Twenty-four of these a year drive the cycloid disks in our powered wrists. The shaft turns at up to 1,330 rpm and must make the disk's centre circle at 0.57 mm.

From the front face of the pilot bearing, going toward the motor:
- 0 to 6 mm: needle bearing without an inner ring, for a 3 mm shaft
- 6.3 to 9.1 mm: disk with a 9 mm bore, on loose needles 1.5 mm thick and 3 mm long
- 9.3 to 10.3 mm: counterweight, pressed on at 6 mm
- 10.4 to 13.9 mm: ball bearing, 6 mm bore
- 14.5 to 18.5 mm: clutch cam, pressed on at 4 mm

The disk pushes sideways with 370 N at peak torque and 590 N when the wrist's overload ring slips. The two bearings share this about equally.

Needles run straight on this shaft in two places, so its surface has to be a bearing race. I turn it from O1 tool steel, harden it and grind it; grinding stock is left on every diameter.

The disk's 9 mm bore less two 1.5 mm needles leaves 6 mm. I make the cam 5.98 mm, for 0.02 mm of play, and set it 0.57 mm off centre. It is 3.1 mm long, a little more than the needles.

The other diameters step up and down from there: 3 mm for the pilot, 6 mm for counterweight and ball bearing, 4 mm for the clutch cam. So everything behind the cam goes on from the motor's end. The whole shaft is 18.2 mm long.

Where the cam and the 6 mm journal meet, each stands nearly 0.6 mm above the other on one side, and the needles reach to within 0.1 mm of that corner. Without a groove the grinding wheel would have no run-out there. So I part them by a groove 0.3 mm wide, right behind the cam. It goes down to 4.5 mm, which is at least 0.17 mm below both surfaces all round, so that one groove serves both and the needles keep the cam's full length. It alone is turned to size and gets no grinding stock. The counterweight sits over it and still grips the journal on 0.7 mm of its 1 mm; cam and ball bearing keep it from walking. At the groove the shaft bends with 295 N x 2.85 mm = 841 Nmm, which is 94 MPa in a 4.5 mm round, and below 400 MPa even if the groove's corners raise it fourfold.

The thin pilot is the weak section. With 295 N acting 3.2 mm from the cam's edge it bends with 944 Nmm, which is 356 MPa in a 3 mm round. The corner at the cam about doubles that: with a radius of 0.2 mm it comes to some 700 MPa, which hardened tool steel, good for 1,500 MPa or more, still carries. The shaft has this radius, as hardened steel cracks from a sharp corner; the gap between needle bearing and cam has just room for it. For the same reason the shoulder at the clutch cam's seat has a radius of 0.2 mm too, and the groove's two corners have 0.1 mm.

The model, in FreeCAD:

```python
"""Eccentric shaft. Hardened and ground, as needles run on its pilot and on its cam; stock is what the grinder takes off each diameter.
z runs toward the motor; the front face of the pilot bearing lies at z = 2.8."""

import FreeCAD as App
import Part
from FreeCAD import Vector

SNUG = 0.005
ECCENTRIC = 0.57
CAM_BORE = 9
CAM_ROLLER = (1.5, 3)
PILOT_BEARING = (3, 6.5, 6)
PLATE_BEARING = (6, 13, 3.5)
RING_Z = 8
ROLLER_LENGTH = 5
DISK_Z = 9.1
DISK_WIDTH = 2.8
PLATE_WIDTH = 3.9
GROOVE = (4.5, 0.3)  # diameter and width; run-out for the wheel that grinds the cam, and for the journal's; not ground itself
RING_WIDTH, CAM_Z = ROLLER_LENGTH + 0.2, (DISK_Z - 0.1, DISK_Z + DISK_WIDTH + 0.2)
PILOT_Z, PLATE_Z = DISK_Z - 0.3 - PILOT_BEARING[2], RING_Z + RING_WIDTH
CLUTCH_Z = PLATE_Z + PLATE_WIDTH


def turn(profile):
    """Revolves a profile of (diameter, z) about z; a third number chamfers that corner."""
    corners = [Vector(d / 2, 0, z) for d, z, *c in profile]
    points = []
    for k, (d, z, *c) in enumerate(profile):
        here = corners[k]
        if c:
            for other in (corners[k - 1], corners[(k + 1) % len(corners)]):
                points.append(here + (other - here).normalize() * c[0])
        else:
            points.append(here)
    face = Part.Face(Part.makePolygon(points + points[:1]))
    return face.revolve(Vector(0, 0, 0), Vector(0, 0, 1), 360)


stock = 0

pilot, journal, tail = PILOT_BEARING[0] + stock, PLATE_BEARING[0] + stock, 4 + SNUG + stock
start, shoulder, step, end = PILOT_Z + 0.3, CAM_Z[1], CLUTCH_Z - 0.2, CLUTCH_Z + 4.2

shaft = turn([
    (0, start),
    (pilot, start, 0.3),
    (pilot, shoulder),
    (GROOVE[0], shoulder),
    (GROOVE[0], shoulder + GROOVE[1]),
    (journal, shoulder + GROOVE[1]),
    (journal, step, 0.2),
    (tail, step),
    (tail, end, 0.2),
    (0, end),
])
cam_diameter = CAM_BORE - 2 * CAM_ROLLER[0] - 0.02 + stock
cam = Part.makeCylinder(cam_diameter / 2, CAM_Z[1] - CAM_Z[0], Vector(ECCENTRIC, 0, CAM_Z[0]))
shaft = shaft.fuse(cam).removeSplitter()

# Every inner corner is round, as hardened steel cracks from a sharp one
for d, z, r in (
    (pilot, CAM_Z[0], 0.2),
    (GROOVE[0], shoulder, 0.1),
    (GROOVE[0], shoulder + GROOVE[1], 0.1),
    (tail, step, 0.2),
):
    edges = [
        e for e in shaft.Edges
        if not e.Degenerated
        and isinstance(e.Curve, Part.Circle)
        and abs(e.Curve.Radius - d / 2) < 0.001
        and e.BoundBox.ZLength < 0.001
        and abs(e.Curve.Center.z - z) < 0.001
    ]
    shaft = shaft.makeFillet(r, edges)

result = shaft
Part.show(result)
```
